The hand-wound carriage of a wood copy lathe, 300 a year, needs a plate across its top, under fine dust and chips. From the axis of the 50 mm round guide and the carriage's middle, the side plates stand 59.6 mm to either side and run from 55 mm in front to 201 mm behind; the front wall and the 1.5 mm adjusting plate on a roller block 16 mm deep meet the plate's underside 53.3 mm up, the block on two M6 screws 188 mm behind and 24 mm either side, and a 49.96 mm upright sleeve slides through 110 mm behind and 24.5 mm left, guided again by the floor 149 mm lower. A 250 N cut pushes the sleeve sideways with 550 N and the roller block upward with 345 N, and an 8 mm press-in oiler must drip on the guide 14 mm left of the middle.

The sleeve runs in two bores 149 mm apart, so their alignment matters more than strength. The plate is cut from 12.7 mm S235 and welded between the sides. Only then are its holes made, because welding heat would shift the upper bore against the lower one.

The 50 mm bore leaves the sleeve 0.04 mm of play. Pressure is low: 550 N / (50 × 12.7 mm) = 0.9 MPa. Two 6.6 mm holes take the roller block's screws from above. Their counterbores, 11 mm wide and 6.5 mm deep, sink the 6 mm heads and leave 6.2 mm of steel under them.

The 8 mm oiler hole lies straight above the guide's axis, so oil falls on its top line. At 119.1 × 256 mm the plate fills the space between the sides and covers the front wall's upper edge.

CAD program (FreeCAD, mm):

```python
"""Carriage top. x = 0 is the carriage's middle, y = 0 lies 88 mm behind the round guide's axis, and z = 0 is the plate's underside, 53.3 mm above that axis."""

import FreeCAD as App
import Part
from FreeCAD import Vector

Z = Vector(0, 0, 1)
PL8 = 7.94
PL13 = 12.7
BAR_Y = -88
CARRIAGE_W = 135
CARRIAGE_FRONT = -143
CARRIAGE_BACK = 113
CARRIAGE_IN = CARRIAGE_W / 2 - PL8
ROLLER_Y = 92
ROLLER_SCREWS, ROLLER_SCREW_Y, ROLLER_SINK = (-24, 24), 8, 6.5
OILER_AT = (-14, BAR_Y)
QUILL_DX = -24.5
QUILL_Y = 22
QUILL_D = 50


def holes(shape, d, places, way, depth):
    return shape.cut([Part.makeCylinder(d / 2, depth, Vector(*p), way) for p in places])


def carriage_deck(front):
    deck = Part.makeBox(2 * CARRIAGE_IN, CARRIAGE_BACK - front, PL13, Vector(-CARRIAGE_IN, front, 0))
    deck = holes(deck, QUILL_D, [(QUILL_DX, QUILL_Y, 0)], Z, PL13)
    return holes(deck, 6.6, [(x, ROLLER_Y + ROLLER_SCREW_Y, 0) for x in ROLLER_SCREWS], Z, PL13)


part = carriage_deck(CARRIAGE_FRONT)
part = holes(part, 11, [(x, ROLLER_Y + ROLLER_SCREW_Y, PL13) for x in ROLLER_SCREWS], -Z, ROLLER_SINK)
part = holes(part, 8, [(*OILER_AT, 0)], Z, PL13)

result = part.removeSplitter()
Part.show(result)
```
